This is the magnet body of a spring-applied motor brake. Its rear face bolts to a casting, and angles run anticlockwise seen from the rear.

- Rear: three M3 screws on a 77 mm circle at 25°, 145° and 265°, reaching 6.2 mm in. A 40 mm bearing ring stands 1 mm proud of the casting and must be clamped with 0.04 mm of nip. The casting's recess is 83.6 mm across.
- Front: three M3 screws on the same circle at 115°, 235° and 355°, reaching 5.2 mm in. A steel armature lies 0.2 mm away.
- Inside: a 21.2 mm shaft; a coil 45.6 to 70.4 mm across and 13 mm long, with leads to the rear; six springs, 6.5 mm across, 12.2 mm long to the armature, 85 N each.
- Motor leads pass at 55°, outside radius 37.5.

To lift 510 N it must carry 0.85 mWb. 20,000 a year.

The body is both magnet core and spring carrier, so it must be soft steel. 11SMnPb30 conducts flux well enough and turns quickly from bar. Channel and pockets are then milled, and zinc protects it.

It is 83 mm across and 18 mm long. The coil's groove runs from 45 to 71 mm, 13.5 mm deep. Behind it 4.5 mm of steel remain. At the groove's inner edge 0.85 mWb makes 1.3 T there, below saturation.

The six spring pockets, 7 mm wide and 12 mm deep, sit in the inner pole at 17 mm radius. They leave 2 mm of wall to the 23 mm bore and 2 mm to the groove. The 6 mm outer pole takes the M3 threads of both faces.

At the rear a recess 0.96 mm deep meets the bearing ring, which gives the 0.04 mm nip. Further in it is 0.5 mm deeper, to clear the turning inner ring. A scallop of 12 mm radius lets the motor leads pass, and a 5 mm hole lets out the coil's own.

The part in FreeCAD (millimetres):

```python
"""Brake body. The origin lies on the front face, at the armature, and Z runs back to the rear face."""

from math import cos, radians, sin

import FreeCAD as App
import Part
from FreeCAD import Vector

BRAKE_TAP = 7
PITCH = {2: 0.4, 3: 0.5, 4: 0.7}
REAR_BEARING = (17, 40, 12, 24.4, 24.9)
LIP_D = 35
RING_PROUD, RING_NIP = 1, 0.04  # the rear outer ring centres the brake body, which clamps it
BRAKE_D = 83
BRAKE_BORE = 23
BRAKE_L = 18
BRAKE_PCD = 77
POT_IN, POT_OUT, POT_DEPTH, LEAD_HOLE, LEAD_HOLE_R = 45, 71, 13.5, 5, 32  # the coil's groove
CHANNEL_ANGLE, CHANNEL_FLOOR, CHANNEL_R = 55, 37.5, 12  # the stator's leads pass the brake here
SPRINGS = 6
SPRING_R = 17
POCKET_D = 7
POCKET_DEPTH = 12
BRAKE_OUTSIDE = [(BRAKE_D - 0.6, 0), (BRAKE_D, 0.3), (BRAKE_D, BRAKE_L - 0.3), (BRAKE_D - 0.6, BRAKE_L)]
RING_SEAT = BRAKE_L - RING_PROUD + RING_NIP
BRAKE_INSIDE = [(REAR_BEARING[1] + 0.1, BRAKE_L), (REAR_BEARING[1] + 0.1, RING_SEAT), (LIP_D, RING_SEAT), (LIP_D - 1, RING_SEAT - 0.5),
                (BRAKE_BORE, RING_SEAT - 0.5), (BRAKE_BORE, 0)]
UP, DOWN = Vector(0, 0, 1), Vector(0, 0, -1)


def turn(point, angle):
    a = radians(angle)
    return point[0] * cos(a) - point[1] * sin(a), point[0] * sin(a) + point[1] * cos(a)


def circle_of(radius, count, start=0):
    return [turn((radius, 0), start + k * 360 / count) for k in range(count)]


SPACER_ANGLE, BRAKE_LEAD = CHANNEL_ANGLE + 60, turn((LEAD_HOLE_R, 0), CHANNEL_ANGLE)
SPACERS, BRAKE_SCREWS = circle_of(BRAKE_PCD / 2, 3, SPACER_ANGLE), circle_of(BRAKE_PCD / 2, 3, SPACER_ANGLE + 30)
CHANNEL = turn((CHANNEL_FLOOR + CHANNEL_R, 0), CHANNEL_ANGLE)


def turned(section):
    points = [Vector(d / 2, 0, z) for d, z in section]
    face = Part.Face(Part.makePolygon(points + points[:1]))
    return face.revolve(Vector(0, 0, 0), Vector(0, 0, 1), 360)


def tube(bore, outside, z0, z1):
    return turned([(bore, z0), (outside, z0), (outside, z1), (bore, z1)])


def holes(body, z, direction, places, d, depth):
    """Holes into the face at z, in the direction that leads into the body."""
    for x, y in places:
        body = body.cut(Part.makeCylinder(d / 2, depth, Vector(x, y, z), direction))
    return body


def tapped(body, z, direction, places, d, depth):
    body = holes(body, z, direction, places, d, depth)
    return holes(body, z, direction, places, d - PITCH[d], depth + 3 * PITCH[d])


body = turned(BRAKE_OUTSIDE + BRAKE_INSIDE)
body = body.cut(tube(POT_IN, POT_OUT, 0, POT_DEPTH))
body = holes(body, 0, UP, circle_of(SPRING_R, SPRINGS), POCKET_D, POCKET_DEPTH)
body = holes(body, BRAKE_L, DOWN, [BRAKE_LEAD], LEAD_HOLE, BRAKE_L - POT_DEPTH)
body = holes(body, BRAKE_L, DOWN, [CHANNEL], 2 * CHANNEL_R, BRAKE_L)
body = tapped(body, 0, UP, SPACERS, 3, BRAKE_TAP)
body = tapped(body, BRAKE_L, DOWN, BRAKE_SCREWS, 3, BRAKE_TAP)

result = body
Part.show(result)
```
